Design the frame that holds a 112 g processor under a heatsink while a fitter lowers both on the socket. 30,000 a year; moulds open without slides. Datum: heatsink centre, underside z = 0, front toward +x, mm.

- Processor: 76 x 56.5 x 1.6 board, underside z = -6.1, with 2.3 wide notches in both long sides at x = -20 and 28. Its 70 x 48 lid meets a 70 x 50 slug; a 74 x 50 step round the lid's foot has its top at z = -2.3.
- Heatsink: 4.5 thick edges at x = ±52.5, y = ∓32; 7.6 holes at (48, 33.5) and (-48, -33.5); blind holes, 2.6 wide and 3.3 deep, at (49, ±26).
- Socket: guide posts on the 7.6 holes' axes need bores of 5 (front) and 4. M4 studs rise at (47, -34), (-47, 34), (0, ±35). The socket's wall is open at the middle of both short ends.

Everything snaps by hand, releases again, and fits one way only. A screwdriver must be able to part the paste from the rear end.

Snap arms, pegs and ribs in one piece mean a moulding. PC-ABS is tough enough for the snaps. The frame is 1.5 mm thick, stiffened by ribs, and the long ribs also seat the processor.

Two latches and two pairs of prongs hook over the heatsink, and two hooks hold the processor's short ends. The arms are only about 4.8 mm long and 0.9 mm thick. On a rigid root, 0.5 mm of travel would strain a latch by 1.5 x 0.9 x 0.5 / 4.8² = 2.9%, too much. A slot therefore frees a bar under each catch, and the bar twists to share the travel.

Steel reaches each barb through a window in the frame, so the mould opens straight.

Four 2 mm pegs match the off-centre notches. Two pins enter the heatsink's blind holes; turned round, they meet solid metal. The unlike bores key the socket. Openings 6.5 mm wide clear the studs, and a trough at the rear admits the screwdriver.

The model, in FreeCAD:

```python
"""Carrier."""

import FreeCAD as App
import Part
from FreeCAD import Vector
from math import cos, radians, sin, tan

base_x = 54
end_t = 4.5
latch_seat_x = 52.5
latch_seat_y = 29
corner_nuts, middle_nuts = [(47, -34), (-47, 34)], [(0, -35), (0, 35)]
guide_at, guide_hole = (48, 33.5), 7.6
keys = [(49, -26), (49, 26)]
key_d = 2
key_h = 3
slug_l = 70
slug_w = 50
slug_face = -0.2
paste_t = 0.1
frame_t, frame_y, frame_notch_x, frame_notch_y = 1.5, 38.5, 47.5, 15
gap_y, gap_w, gap_depth = 34, 4, 2.2  # the outer prong's slot opens to the frame's end
arm_t, barb, root_r, flare, mould_draft, play, end_play = 0.9, 0.5, 0.3, 0.8, 0.6, 0.1, 0.3
prong_h, prong_w, prong_barb, prong_angles, latch_w, latch_nose = 11, 3.8, 0.4, (20, 165), 4, 2
latch_y, grip = latch_seat_y + 1 + latch_w / 2, end_t + end_play
slot_w, latch_slot_y, prong_slots = 1.2, (24.5, 37.3), [(-45, 100), (130, 100)]  # from, to; first angle, sweep
stud_room = 6.5  # the bolster plate's M4 studs rise through the frame into the nuts
guide_bores = (5, 4)  # unlike, as the socket's guide posts are: the carrier goes on the socket one way round
package = (76, 56.5, 1.6)
lid = (70, 48, 4.2)
notch_xs = (-20, 28)
peg_d = 2
pin_1, pin_1_size = (-37, -34.5), 2
hook_w, hook_nose = 8, 1.4  # one at the middle of each short end, where the socket's wall is open
rib_x, rib_y, rib_reach, rib_t, seat_gap = 41, 26.5, 33, 1.2, 0.2
pry_y, pry_w, pry_depth = 10, 6.5, 2.8  # a screwdriver turned here, between base and lid step, parts the paste
lid_z = slug_face - paste_t
package_z = lid_z - lid[2] - package[2]
seat_z = lid_z - lid[2] + seat_gap

XY = App.Rotation()
XZ = App.Rotation(Vector(1, 0, 0), 90)  # u along x, v along z, normal to -y
YZ = App.Rotation(Vector(1, 1, 1), 120)  # u along y, v along z, normal to +x


def outline(corners):
    """A closed wire from corners (u, v) or (u, v, radius)."""
    points = [Vector(c[0], c[1], 0) for c in corners]
    bends = []
    for i, point in enumerate(points):
        if len(corners[i]) == 2:
            bends.append((point,))
            continue
        r = corners[i][2]
        back = (points[i - 1] - point).normalize()
        ahead = (points[(i + 1) % len(points)] - point).normalize()
        half = back.getAngle(ahead) / 2
        middle = point + (back + ahead).normalize() * (r / sin(half) - r)
        bends.append((point + back * (r / tan(half)), middle, point + ahead * (r / tan(half))))
    edges = []
    for bend, following in zip(bends, bends[1:] + bends[:1]):
        if len(bend) == 3:
            edges.append(Part.Arc(*bend).toShape())
        edges.append(Part.LineSegment(bend[-1], following[0]).toShape())
    return Part.Wire(edges)


def prism(corners, depth, origin=Vector(0, 0, 0), plane=XY):
    """An outline extruded along the normal of its plane."""
    body = Part.Face(outline(corners)).extrude(Vector(0, 0, depth))
    body.Placement = App.Placement(origin, plane)
    return body


def both_sides(half):
    """The corners of one side, and their mirror image in v."""
    return half + [(u, -v, *r) for u, v, *r in half[::-1]]


def both_ends(x, y):
    """A point and its half turn about the middle."""
    return [(x, y), (-x, -y)]


def turned(profile):
    """A round body about z from corners (radius, z), with its seam at -x."""
    points = [Vector(-r, 0, z) for r, z in profile]
    face = Part.Face(Part.makePolygon(points + points[:1]))
    return face.revolve(Vector(0, 0, 0), Vector(0, 0, 1), 360)


def placed(body, places):
    """Copies of a body, one at each placement."""
    copies = []
    for place in places:
        copy = body.copy()
        copy.Placement = place * body.Placement
        copies.append(copy)
    return copies


def catch(face, reach, nose, width):
    """A snap arm that rises from z = 0 with its barb toward +x, over an edge at x = face, z = reach. Its root is filleted, and flares at both sides."""
    lean, top, front, w, foot = reach * sin(radians(mould_draft)), reach + nose, face - play, width / 2, root_r + 0.1
    back = front - arm_t - lean
    profile = [(back - foot, -1), (front - lean, -1), (front - lean, 0), (front, reach), (face + barb, reach), (face + barb, reach + 0.2),
               (front - 0.1, top), (back + 2 * lean, top), (back, 0, root_r), (back - foot, 0)]
    side = [(y, z, *r) for z, y, *r in both_sides([(-1, w + flare + 0.1), (0, w + flare + 0.1), (0, w, flare), (top, w - 2 * lean)])]
    arm = prism(profile, 2 * width, Vector(0, width, 0), XZ)
    return arm.common(prism(side, 3, Vector(back - 1, 0, 0), YZ))


def catch_window(face, reach, width):
    """The room from behind the frame up to a barb, through which the mould forms it."""
    height = reach + frame_t
    growth = 2 * height * sin(radians(mould_draft))
    x, y = slot_w / 2, width / 2
    root_x, root_y = x + growth / 2, y + growth / 2
    window = Part.makeWedge(-root_x, 0, -root_y, -y, -x, root_x, height, root_y, y, x)
    window.rotate(Vector(0, 0, 0), Vector(1, 0, 0), 90)
    window.translate(Vector(face - play + slot_w / 2, 0, -frame_t))
    return window


def prong(window=False):
    """One of the catches that stand round a guide post and pass through the base: round outside, and flat inside so that it bends."""
    r, w = guide_hole / 2 - play, prong_w / 2
    lean = (grip + frame_t) * sin(radians(mould_draft))
    if window:
        ring = turned([(r - lean, -frame_t), (r + 0.9 + lean, -frame_t), (r + 0.9, grip), (r, grip)])
        side = [(-w - lean, -frame_t), (w + lean, -frame_t), (w, grip), (-w, grip)]
        return ring.common(prism(side, guide_hole, plane=YZ))
    head = turned([(0, grip), (r, grip), (r - 0.02, grip + 1.5), (r - 0.6, prong_h), (0, prong_h)])
    head.translate(Vector(play + prong_barb, 0, 0))
    side = [(-w, 0), (w, 0), (w - 0.1, prong_h - 3), (0.7, prong_h), (-0.7, prong_h), (0.1 - w, prong_h - 3)]
    inside = [(0, 0), (r - arm_t - lean, 0), (r - arm_t + lean, prong_h), (0, prong_h)]
    body = turned([(0, 0), (r, 0), (r, grip), (0, grip)]).fuse(head)
    body = body.common(prism(side, guide_hole, plane=YZ))
    return body.cut(prism(inside, 2 * r, Vector(0, r, 0), XZ))


def prong_slot(start, sweep):
    """A round-ended slot through the frame, along an arc about the guide post."""
    inner = guide_hole / 2 - play
    outer = inner + 1
    end = start + sweep

    def at(r, angle):
        return Vector(r * cos(radians(angle)), r * sin(radians(angle)), 0)

    end_tip = at((inner + outer) / 2, end) + at(0.5, end + 90)
    start_tip = at((inner + outer) / 2, start) + at(0.5, start - 90)
    wire = Part.Wire([
        Part.Arc(at(inner, start), at(inner, start + sweep / 2), at(inner, end)).toShape(),
        Part.Arc(at(inner, end), end_tip, at(outer, end)).toShape(),
        Part.Arc(at(outer, end), at(outer, start + sweep / 2), at(outer, start)).toShape(),
        Part.Arc(at(outer, start), start_tip, at(inner, start)).toShape(),
    ])
    return Part.Face(wire).extrude(Vector(0, 0, -frame_t))


def slot(x, y, length, width):
    """A round-ended slot through the frame, along y."""
    r = width / 2
    low, high = y - length / 2 + r, y + length / 2 - r
    wire = Part.Wire([
        Part.Arc(Vector(x + r, high, 0), Vector(x, high + r, 0), Vector(x - r, high, 0)).toShape(),
        Part.LineSegment(Vector(x - r, high, 0), Vector(x - r, low, 0)).toShape(),
        Part.Arc(Vector(x - r, low, 0), Vector(x, low - r, 0), Vector(x + r, low, 0)).toShape(),
        Part.LineSegment(Vector(x + r, low, 0), Vector(x + r, high, 0)).toShape(),
    ])
    return Part.Face(wire).extrude(Vector(0, 0, -frame_t))


def bore(x, y, d):
    """A round hole through the frame."""
    return Part.makeCylinder(d / 2, frame_t, Vector(x, y, -frame_t))


def pin(d, h):
    r = d / 2
    return turned([(0, 0), (r + h * tan(radians(mould_draft)), 0), (r, h - 0.5), (r - 0.4, h), (0, h)])


def spun(angle):
    """A turn about z."""
    return App.Placement(Vector(0, 0, 0), App.Rotation(Vector(0, 0, 1), angle))


def shifted(x, y, z):
    """A move without a turn."""
    return App.Placement(Vector(x, y, z), App.Rotation())


upside_down = App.Placement(Vector(0, 0, -frame_t), App.Rotation(Vector(1, 0, 0), 180))
half_turns = [spun(a) for a in (0, 180)]
guide_places = [turn * shifted(*guide_at, 0) for turn in half_turns]
prong_places = [guide * spun(a) for guide in guide_places for a in prong_angles]
latch_places = [turn * shifted(0, latch_y, 0) for turn in half_turns]
hook_places = [turn * upside_down for turn in half_turns]
latch_face, hook_face, hook_reach = -latch_seat_x, -package[0] / 2, play - frame_t - package_z


def rib_room(z):
    """The outline of the room inside the ribs at height z; it widens away from the frame."""
    draft = (-frame_t - z) * tan(radians(mould_draft))
    x, y = rib_x - rib_t / 2 + draft, rib_y - rib_t / 2 + draft
    trough_x, trough_w = -rib_x - 1 + pry_w / 2 - draft, pry_w / 2 + rib_t - draft
    r, trough_r = 0.5 + draft, 0.5 - draft
    room = outline([
        (x, -y, r), (x, y, r), (-x, y, r),
        (-x, pry_y + trough_w, r), (trough_x, pry_y + trough_w, trough_r),
        (trough_x, pry_y - trough_w, trough_r), (-x, pry_y - trough_w, r),
        (-x, -y, r),
    ])
    room.translate(Vector(0, 0, z))
    return room


def rib_outside(z):
    """The outline round the ribs at height z; it narrows away from the frame."""
    draft = (-frame_t - z) * tan(radians(mould_draft))
    x_in, x_out = rib_x - rib_t / 2 + draft, rib_x + rib_t / 2 - draft
    y, reach = rib_y + rib_t / 2 - draft, rib_reach - draft
    # a trough bridges the screwdriver's slot
    trough_x, trough_w = -rib_x - 1 - pry_w / 2 + draft, pry_w / 2 + rib_t - draft
    r, nook_r = 0.5 - draft, 0.5 + draft
    outside = outline([
        (x_in, -reach, r), (x_out, -reach, r), (x_out, reach, r), (x_in, reach, r),
        (x_in, y, nook_r), (-x_in, y, nook_r),
        (-x_in, reach, r), (-x_out, reach, r),
        (-x_out, pry_y + trough_w, nook_r), (trough_x, pry_y + trough_w, r),
        (trough_x, pry_y - trough_w, r), (-x_out, pry_y - trough_w, nook_r),
        (-x_out, -reach, r), (-x_in, -reach, r),
        (-x_in, -y, nook_r), (x_in, -y, nook_r),
    ])
    outside.translate(Vector(0, 0, z))
    return outside


def carrier_ribs():
    """Ribs; the long ones are the package's seat."""
    ribs = Part.makeLoft([rib_outside(-frame_t), rib_outside(seat_z)], True)
    room = Part.makeLoft([rib_room(0), rib_room(seat_z - 1)], True)
    return ribs.cut(room)


# frame and ribs
end = [(base_x, frame_y, 1), (base_x, frame_notch_y, 1.5), (frame_notch_x, frame_notch_y, 1.5)]
carrier = prism(both_sides([(-x, y, r) for x, y, r in end[::-1]] + end), -frame_t).fuse(carrier_ribs())
rib_roots = []
for edge in carrier.Edges:
    c = edge.CenterOfMass
    if abs(c.x) < frame_notch_x - 1 and abs(c.y) < rib_reach + 1 and abs(c.z + frame_t) < 0.1:
        rib_roots.append(edge)
carrier = carrier.makeFillet(root_r, rib_roots)

# openings in the frame
slug_x, slug_y = (slug_l + 1) / 2, (slug_w + 1) / 2
openings = [prism(both_sides([(-slug_x, slug_y, 0.5), (slug_x, slug_y, 0.5)]), -frame_t)]
for x, y in both_ends(base_x, gap_y):
    openings.append(Part.makeBox(2 * gap_depth, gap_w, frame_t, Vector(x - gap_depth, y - gap_w / 2, -frame_t)))
for x, y in both_ends(latch_face - play + slot_w / 2, sum(latch_slot_y) / 2):
    openings.append(slot(x, y, latch_slot_y[1] - latch_slot_y[0], slot_w))
for x, y in both_ends(hook_face - play + slot_w / 2, 0):
    openings.append(slot(x, y, hook_w + 3, slot_w))
for x, y in corner_nuts:
    openings.append(bore(x, y, stud_room))
for x, y in middle_nuts:
    openings.append(slot(x, frame_y * y / abs(y), 2 * (frame_y - abs(y)) + stud_room, stud_room))
openings.append(prism(
    [(pin_1[0] + pin_1_size * cos(radians(a)), pin_1[1] + pin_1_size * sin(radians(a))) for a in (0, 120, 240)],
    -frame_t,
))
for (x, y), d in zip(both_ends(*guide_at), guide_bores):
    openings.append(bore(x, y, d))
for start, sweep in prong_slots:
    openings += placed(prong_slot(start, sweep), guide_places)
carrier = carrier.cut(openings)

# pins and catches
peg = pin(peg_d, -frame_t - package_z - play)
peg_places = [shifted(x, side * (package[1] - peg_d) / 2, 0) * upside_down for x in notch_xs for side in (-1, 1)]
carrier = carrier.fuse(
    placed(peg, peg_places)
    + placed(pin(key_d, key_h), [shifted(x, y, 0) for x, y in keys])
    + placed(prong(), prong_places)
    + placed(catch(latch_face, grip, latch_nose, latch_w), latch_places)
    + placed(catch(hook_face, hook_reach, hook_nose, hook_w), hook_places)
)

# The steel that reaches under the barbs: from below for prongs and latches, from above for the processor's hooks and the screwdriver's slot.
pry = Part.makeBox(
    frame_notch_x + 1 - slug_l / 2, pry_w, pry_depth,
    Vector(-frame_notch_x - 1, pry_y - pry_w / 2, -pry_depth),
)
carrier = carrier.cut(
    placed(prong(window=True), prong_places)
    + placed(catch_window(latch_face, grip, latch_w), latch_places)
    + placed(catch_window(hook_face, hook_reach, hook_w), hook_places)
    + [pry]
)

result = carrier.removeSplitter()
Part.show(result)
```
